- Closes the top of a small combat robot's tub, and becomes its belly when the robot is flipped.
- Datum: the tub's top face, at its rear edge and centre line. The tub is 54.5 mm long and 75 wide, with 2 mm rear corners.
- Inside, the tub is open from 3 to 52 mm and to 35.5 mm each side. Screw bosses fill its rear corners to 10 mm forward, from 27.5 mm out.
- M3 threads: 6.2 mm forward, 31.3 out; 48.5 forward, 39.8 out.
- Tyres rise 3.1 mm above the datum and must still touch the floor when inverted.
- Battery plugs end 0.8 and 1.1 mm below the datum and must stay in. So must a loose lead cover, at 52 to 54.5 mm forward and 37 to 40 right.
- Load inverted: a 2 N robot, partly on the front screws.
- Five a year, opened after every match.

The tyres leave 3.1 mm above the tub. A 2.4 mm plate with screw heads standing 0.35 mm proud reaches 2.75 mm, so the robot still drives on its back. Countersunk M3 screws keep the heads that low.

The front threads lie outside the tub's 37.5 mm half width, so the plate grows two ears there, 87 mm across. The right ear also covers the lead cover. The underside is flat over the plugs, which have only 0.8 and 1.1 mm to rise.

A lip 1.2 mm high and 1.6 wide drops inside the walls with 0.3 mm of play. It locates the lid and backs the walls against knocks, and it stops short of the rear bosses. The lid is printed in ABS with its top face down: the 1.6 mm edge chamfer and the countersinks rise at 45 degrees, the lip comes last, and nothing needs support.

The model, in CadQuery:

```python
"""Lid."""

import cadquery as cq

SIDES = (-1, 1)  # right, left
TUB_L = 54.5
TUB_W = 75
TUB_CORNER = 2
WALL = 2
REAR_WALL = 3
INNER_Y = TUB_W / 2 - WALL
WELL_X = 52
LID_T, LID_EDGE = 2.4, 1.6
EAR_X, EAR_Y, EAR_REAR_CORNER, EAR_FRONT_CORNER = 44, 43.5, 2.5, 2
LIP_W, LIP_H = 1.6, 1.2  # locates the lid in the tub
LID_SCREWS = [(x, side * y) for x, y in ((6.2, 31.3), (48.5, 39.8)) for side in SIDES]
LID_HEAD_D = 5.6
BOSS_L = 10
BOSS_W = 8
PLAY = 0.3
M3_CLEAR = 3.4


def tub_outline():
    y = TUB_W / 2
    return (
        cq.Workplane("XY")
        .polyline([(0, TUB_CORNER - y), (TUB_CORNER, -y), (TUB_L, -y), (TUB_L, y), (TUB_CORNER, y), (0, y - TUB_CORNER)])
        .close()
    )


lid = tub_outline().extrude(LID_T).faces(">Z").edges("not >X").chamfer(LID_EDGE)

ears = (
    cq.Workplane("XY")
    .moveTo(EAR_X, 0)
    .rect(TUB_L - EAR_X, 2 * EAR_Y, centered=(False, True))
    .extrude(LID_T)
    .edges("|Z and <X")
    .chamfer(EAR_REAR_CORNER)
    .edges("|Z and >X")
    .chamfer(EAR_FRONT_CORNER)
)
front_edge = (
    cq.Workplane("XZ")
    .polyline([(TUB_L, LID_T - LID_EDGE), (TUB_L, LID_T), (TUB_L - LID_EDGE, LID_T)])
    .close()
    .extrude(EAR_Y, both=True)
)
lid = lid.union(ears).cut(front_edge)

# The lip backs all four walls, and stops short of the bosses
lip = (
    cq.Workplane("XY")
    .moveTo(BOSS_L + PLAY, 0)
    .rect(WELL_X - BOSS_L - 2 * PLAY, 2 * (INNER_Y - PLAY), centered=(False, True))
    .extrude(-LIP_H)
)
lip_inside = (
    cq.Workplane("XY")
    .moveTo(BOSS_L + PLAY, 0)
    .rect(WELL_X - BOSS_L - 2 * PLAY - LIP_W, 2 * (INNER_Y - PLAY - LIP_W), centered=(False, True))
    .extrude(-LIP_H)
)
rear_lip = (
    cq.Workplane("XY")
    .moveTo(REAR_WALL + PLAY, 0)
    .rect(LIP_W, 2 * (INNER_Y - BOSS_W - PLAY), centered=(False, True))
    .extrude(-LIP_H)
)
lid = lid.union(lip.cut(lip_inside)).union(rear_lip).edges("<Z").chamfer(PLAY)

lid = (
    lid.copyWorkplane(cq.Workplane("XY", origin=(0, 0, LID_T)))
    .pushPoints(LID_SCREWS)
    .cskHole(M3_CLEAR, LID_HEAD_D, 90)
)

result = lid
```
